- Wiring box on a pump motor. It earths the conduit and holds the electrical parts.
- Datum: on the motor's flat deck at the front box screw; x right, y back, z up, in mm.
- Deck: M4 box screws at y 0 and 46.5, earth post at y 12. Lead gasket at y -19, 19 across and 2 thick, to be squeezed 20%.
- Behind, the motor is a cylinder of about 49 radius, its axis 51.5 below the deck.
- In front, two rests on the motor, at x -34 and 34, y -29.5, carry the box's front edge at z 2.
- Conduit: 1/2 NPT fitting from the right, axis y -6.5, z 15.3.
- Capacitor: 24 x 56 along y, centre (-52.3, 15.5, 10.2). Its clip: M3 at (-34, 9.5, 24.7).
- Speed switch: M3 at (-38.8, 47.9) and (-0.6, 25.3), z 17.2.
- Terminal strip: M2.5 at (15, 25.5) and (23, 25.5), z 12.
- Lid: one M5 screw at (-13, 11.5), z 22.
- Boiler room, up to about 95 °C.
- 100,000 a year.

The conduit thread must be earthed metal, so the box is die-cast aluminium, 108 x 88 x 20 mm with 2.2 mm walls. Its feet are left unpainted where they stand on the deck, to carry the earth to the motor.

Most of the floor lies 2 mm above the deck. On the left it drops 6 mm into a rounded bulge, so that the 24 mm capacitor sits beside the motor and barely tops the rim. Stops at both ends keep it in place.

Clip, switch, terminal strip and lid get posts at their own heights, drilled and tapped, so one casting replaces several brackets. A collar under the floor stands 1.6 mm above the deck and squeezes the 2 mm gasket by 20%. A saddle at the back follows the motor's curve.

The conduit hub needs the only slide in the die. Its straight thread is 12 mm long, and its top rises above the rim. Walls and posts have draft.

CAD program (CadQuery, mm):

```python
"""Terminal box.

Origin: the middle of the floor's underside, at (-13, 11.5, 2) from the brief's datum.
BOX_AT, DECK_Z, LEAD_Y, EARTH_Y, BOX_SCREW_Y and SADDLE_Y count from a point on the motor's axis,
69.5 in front of that datum and 51.5 below it.
"""

import math
import cadquery as cq

DRAFT = math.tan(math.radians(1))
GASKET_T = 2
DECK_Z = 51.5
LEAD_Y = 50.5
LEAD_HOLE = 13
EARTH_Y = 81.5
BOX_SCREW_Y = (69.5, 116)
BOX_AT = (-13, 81, 53.5)
BOX_L, BOX_W, BOX_H, WALL, BULGE_R, BULGE_DROP, BULGE_X = 108, 88, 20, 2.2, 14.3, 6, -39.3
SADDLE_Y = 121
SADDLE_R = 49.5
GUIDE_X, GUIDE_Y = 41, BOX_W / 2 - 4.2  # where ribs of box and lid meet
CONDUIT_Y, CONDUIT_Z, CONDUIT_HUB = -18, 13.3, 25
CONDUIT_D = 21.2
CONDUIT_L = 12
CAPACITOR_D = 24
CAPACITOR_L = 56
CAPACITOR_Y = 4
LEAF_AT = (-21, -2)
LEAF_KNEE = 5
LEAF_ANGLE = 10
POST_TAP = 2.5
POST_DRILL = 3
FOOT_Z = DECK_Z - BOX_AT[2]
TAP_DRILLS = {2.5: 2.05, 3: 2.5, 5: 4.2}
COLLAR_Z = FOOT_Z + 0.8 * GASKET_T
CAPACITOR_Z = WALL - BULGE_DROP + CAPACITOR_D / 2
LEAF_WAY = cq.Vector(math.cos(math.radians(LEAF_ANGLE)), math.sin(math.radians(LEAF_ANGLE)), 0)
LEAF_POST = CAPACITOR_Z + (CAPACITOR_D / 2 + (LEAF_AT[0] - LEAF_KNEE - BULGE_X) * LEAF_WAY.y) / LEAF_WAY.x
STRIP_AT = (32, 14, 10)
STRIP_PITCH = 8
BASE_T = 3
SWITCH_AT = (-9.5, 23, WALL + BASE_T)
SWITCH_TURN = -45
SWITCH_H = 10
SWITCH_EARS = [(-21, -2), (22, 9)]
SWITCH = cq.Location(SWITCH_AT, (0, 0, SWITCH_TURN))
POSTS = [((0, 0), BOX_H, 5), (LEAF_AT, LEAF_POST, 3),  # in the box: place, height, screw
         *[((SWITCH * cq.Location((*ear, 0))).toTuple()[0][:2], SWITCH_AT[2] + SWITCH_H, 3) for ear in SWITCH_EARS],
         *[((STRIP_AT[0] + x / 2, STRIP_AT[1]), STRIP_AT[2], 2.5) for x in (-STRIP_PITCH, STRIP_PITCH)]]


def outline(*corners, inset=0):
    """A face through corners (u, v), or (u, v, radius) where they are rounded."""
    wire = cq.Wire.makePolygon([cq.Vector(c[0], c[1], 0) for c in corners], close=True)
    for u, v, *radius in corners:
        if radius:
            corner = min(wire.Vertices(), key=lambda p: (p.Center() - cq.Vector(u, v, 0)).Length)
            wire = wire.fillet2D(radius[0], [corner])
    if inset:
        wire = wire.offset2D(-inset)[0]
    return cq.Sketch().face(wire)


def turned(*corners):
    """An outline of (radius, height) revolved about the z axis."""
    return cq.Workplane("XZ").placeSketch(outline(*corners)).revolve(360, (0, 0, 0), (0, 1, 0))


def peg(d, root, tip, degrees=1):
    """A drafted boss or core pin along z, d across at its tip."""
    return turned((0, root), (d / 2 + abs(tip - root) * degrees * DRAFT, root), (d / 2, tip), (0, tip))


def rib(length, width, start, end, taper):
    """A rectangular rib along z, length by width at its start, narrowing by the taper."""
    slim = 2 * abs(end - start) * math.tan(math.radians(taper))
    return (
        cq.Workplane("XY", origin=(0, 0, start))
        .rect(length, width)
        .workplane(offset=end - start)
        .rect(length - slim, width - slim)
        .loft()
    )


def over_motor(y):
    """The place in the box above the shaft at y."""
    return -BOX_AT[0], y - BOX_AT[1]


def box_form(inset):
    """The tub with the capacitor's bulge, solid, running on past its rim."""
    x, y, slope = BOX_L / 2, BOX_W / 2 - inset, lambda z: (z - BOX_H) * DRAFT
    profile = outline((-x - slope(40), 40), (-x - slope(-BULGE_DROP), -BULGE_DROP, BULGE_R), (BULGE_X + 6.5, -BULGE_DROP, BULGE_R),
                      (BULGE_X + 12, 0, 3), (x + slope(0), 0, 4), (x + slope(40), 40), inset=inset)
    sides = (
        cq.Workplane("YZ")
        .polyline([(-y - slope(-10), -10), (y + slope(-10), -10), (y + slope(30), 30), (-y - slope(30), 30)])
        .close()
        .extrude(BOX_L, both=True)
    )
    return (
        cq.Workplane("XZ")
        .placeSketch(profile)
        .extrude(BOX_W, both=True)
        .intersect(sides)
        .edges()
        .filter(lambda e: abs(e.Center().y) > y - 2 and e.Center().z < 29)
        .fillet(3 - inset)
    )


def conduit_hub():
    """The threaded hub in the right wall; its top stands above the rim, in a notch of the lid."""
    r, face = CONDUIT_HUB / 2, BOX_L / 2
    inner_end = (
        cq.Workplane(cq.Plane(origin=(face + 0.5 - CONDUIT_L, 0, CONDUIT_Z), xDir=(0, 1, 0), normal=(1, 0, -DRAFT)))
        .rect(2 * BOX_W, 2 * BOX_W)
        .extrude(CONDUIT_L)
    )
    collar = cq.Workplane("YZ", origin=(face + 0.5, CONDUIT_Y, CONDUIT_Z)).circle(r).extrude(-3)
    return (
        cq.Workplane("YZ", origin=(face - 1, CONDUIT_Y, CONDUIT_Z))
        .moveTo(-r, 0)
        .lineTo(-r - 0.3, 1.5 - CONDUIT_Z)
        .lineTo(r + 0.3, 1.5 - CONDUIT_Z)
        .lineTo(r, 0)
        .threePointArc((0, r), (-r, 0))
        .close()
        .extrude(-CONDUIT_L)
        .intersect(inner_end)
        .intersect(box_form(WALL / 2))
        .union(collar)
    )


def box_casting():
    x, y, floor = BOX_L / 2, BOX_W / 2, WALL - 0.5
    box = box_form(0).cut(box_form(WALL))
    box = box.union(  # backs the fluted corner
        cq.Workplane("XY", origin=(0, 0, floor))
        .polyline([(x - 11, 2 - y), (x - 2, 2 - y), (x - 2, 4.5 - y)])
        .close()
        .extrude(BOX_H, taper=0.6)
    )
    box = box.cut(cq.Workplane("XY", origin=(0, 0, BOX_H)).rect(2 * BOX_L, 2 * BOX_W).extrude(2 * BOX_H))
    flute = turned((0, -1), (1.7, -1), (1.3, BOX_H - 1.5, 1.2), (0, BOX_H - 1.5))
    for at in ((x - 5.5, -y), (x - 0.9, 0.9 - y)):
        box = box.cut(flute.translate((*at, 0)))

    box = box.union(conduit_hub())
    for side in (-1, 1):  # cored from below
        box = box.cut(peg(3.4, -1, 3, 5).translate((x - 5, CONDUIT_Y + side * (CONDUIT_HUB - 7) / 2, 0)))

    lead = (*over_motor(LEAD_Y), 0)  # collar that presses the gasket
    box = box.union(peg(LEAD_HOLE + 5.5, 0.5, COLLAR_Z).translate(lead))
    box = box.cut(peg(LEAD_HOLE + 0.5, WALL, FOOT_Z, 3).translate(lead))
    for at in (*BOX_SCREW_Y, EARTH_Y):  # bare feet, which earth it to the motor
        foot = (*over_motor(at), 0)
        box = box.union(peg(8.5, 0.5, FOOT_Z, 3).translate(foot))
        box = box.cut(peg(4.3, WALL, FOOT_Z, 3).translate(foot))

    saddle_x, saddle_y = over_motor(SADDLE_Y)  # saddle on the motor
    for side in (-1, 1):
        box = box.union(rib(20, WALL, 0.5, 0.5 - 14, 1.5).translate((saddle_x + side * 21, saddle_y, 0)))
    box = box.cut(
        cq.Workplane("XZ", origin=(saddle_x, saddle_y, -BOX_AT[2])).circle(SADDLE_R).extrude(WALL, both=True)
    )

    for side in (-1, 1):  # guides for the lid
        box = box.union(rib(3, 2.4, BOX_H, floor, -1.5).translate((GUIDE_X, side * (GUIDE_Y + 1.3), 0)))
    box = box.union(  # stops at the capacitor's ends
        cq.Workplane("XY", origin=(BULGE_X, CAPACITOR_Y, floor - BULGE_DROP))
        .rarray(1, CAPACITOR_L + 2.4, 1, 2)
        .rect(6, 2)
        .extrude(5, taper=3)
    )
    for at, top, screw in POSTS:
        box = box.union(peg(screw + 3.4, 0.4, top, 1.5).translate((*at, 0)))
    return box


box = box_casting().cut(
    cq.Workplane("YZ", origin=(BOX_L / 2 + 1, CONDUIT_Y, CONDUIT_Z)).circle(CONDUIT_D / 2).extrude(-CONDUIT_L - 2)
)
for at, top, screw in POSTS:
    core, tapped, drilled = TAP_DRILLS[screw] / 2, top - POST_TAP * screw, top - POST_DRILL * screw
    thread = turned((0, top), (screw / 2, top), (screw / 2, tapped), (core, tapped), (core, drilled), (0, drilled - 0.6 * core))
    box = box.cut(thread.translate((*at, 0)))

result = box
```
